Background: a hydropneumatic cylinder pulls on a robot's arm. Oil at up to 290 bar stands on the rod's side of the piston; the other side breathes to the air.

Needed: the piston.
- Cylinder: honed steel bore, 50 mm.
- Rod: 28 mm, chromed, with an M16 thread 28 mm deep in its end.
- Space, from the rod's end: 39 mm away from the rod before the honed bore stops, and 63 mm toward the rod before the guide begins. On that side the honed bore stops after 19 mm and widens to 52 mm.
- Stroke 213 mm, several times a minute, all day, at 0 to 55 °C.
- No oil may pass to the air side, neither round the outside nor along the rod's thread.
- One per cylinder, 400 cylinders a year.

The pressure acts on the ring between bore and rod: 1,348 mm² x 29 MPa = 39 kN, with which the cylinder pulls. Oil also creeps through the socket and presses between the rod's end and the piston. So the whole ring between bore and screw hole pushes the piston off the rod: 1,750 mm² x 29 MPa = 51 kN. The screw's head carries it. An M16 cap screw passes a 16.5 mm hole and seats on a 19 mm thick land, where this load alone puts 51,000/239 = 213 MPa under the head. The screw must be tightened beyond this load, or the joint opens at each stroke: 200 N m give some 80 kN, and 80,000/239 = 335 MPa.

Cast iron stands that in compression and runs well on honed steel, so no separate guide ring is needed. It is turned from continuous-cast bar, with running face, groove and rod seat in one chucking so that they stay concentric.

- Outside 49.92 mm, 45 mm long: 0.04 mm play on the radius.
- A 9 mm deep socket centres it on the rod.
- One groove, 40 mm at its floor and 8 wide, holds a U-cup facing the oil.
- A 26 mm counterbore takes the head and a bonded seal, which closes the way along the thread.

CAD program (build123d, mm):

```python
"""Piston."""

import math
from build123d import *

PLAY = 0.02
BORE_R = 25
ROD_R = 14
PISTON_LENGTH = 36


def turned(profile):
    """A solid of revolution about z, through corners (r, z)."""
    corners = [p for k, p in enumerate(profile) if p != profile[k - 1]]
    with BuildPart() as body:
        with BuildSketch(Plane.XZ):
            with BuildLine():
                Polyline(*corners, close=True)
            make_face()
        revolve(axis=Axis.Z)
    return body.part


def sleeve(r0, r1, z0, z1):
    return turned([(r0, z0), (r1, z0), (r1, z1), (r0, z1)])


def chamfered(r, z0, z1, lead):
    """The corners of a shaft (lead below 0) or a bore with a chamfer at each end."""
    inward = math.copysign(lead, z1 - z0)
    return [(r + lead, z0), (r, z0 + inward), (r, z1 - inward), (r + lead, z1)]


PISTON_SEAL = (-22, 8, BORE_R - 5)


def groove(sizes, r):
    start, width, floor = sizes
    return sleeve(r, floor, start, start + width)


RUNNING = 0.04  # play on the piston's radius in the cylinder
PISTON_GRIP, PISTON_HOLE, PISTON_SOCKET = 19, 16.5, 9
PISTON_OUTSIDE = chamfered(BORE_R - RUNNING, PISTON_SOCKET, -PISTON_LENGTH, -1)
PISTON_FRONT = [(ROD_R + 0.5, PISTON_SOCKET), (ROD_R + PLAY, PISTON_SOCKET - 0.5), (ROD_R + PLAY, 0), (PISTON_HOLE / 2, 0)]
PISTON_BACK = [(13.5, -PISTON_LENGTH), (13, 0.5 - PISTON_LENGTH), (13, -PISTON_GRIP), (PISTON_HOLE / 2, -PISTON_GRIP)]

with BuildPart() as piston:
    add(turned(PISTON_OUTSIDE + PISTON_BACK + PISTON_FRONT[::-1]))
    add(groove(PISTON_SEAL, BORE_R), mode=Mode.SUBTRACT)

result = piston.part
```
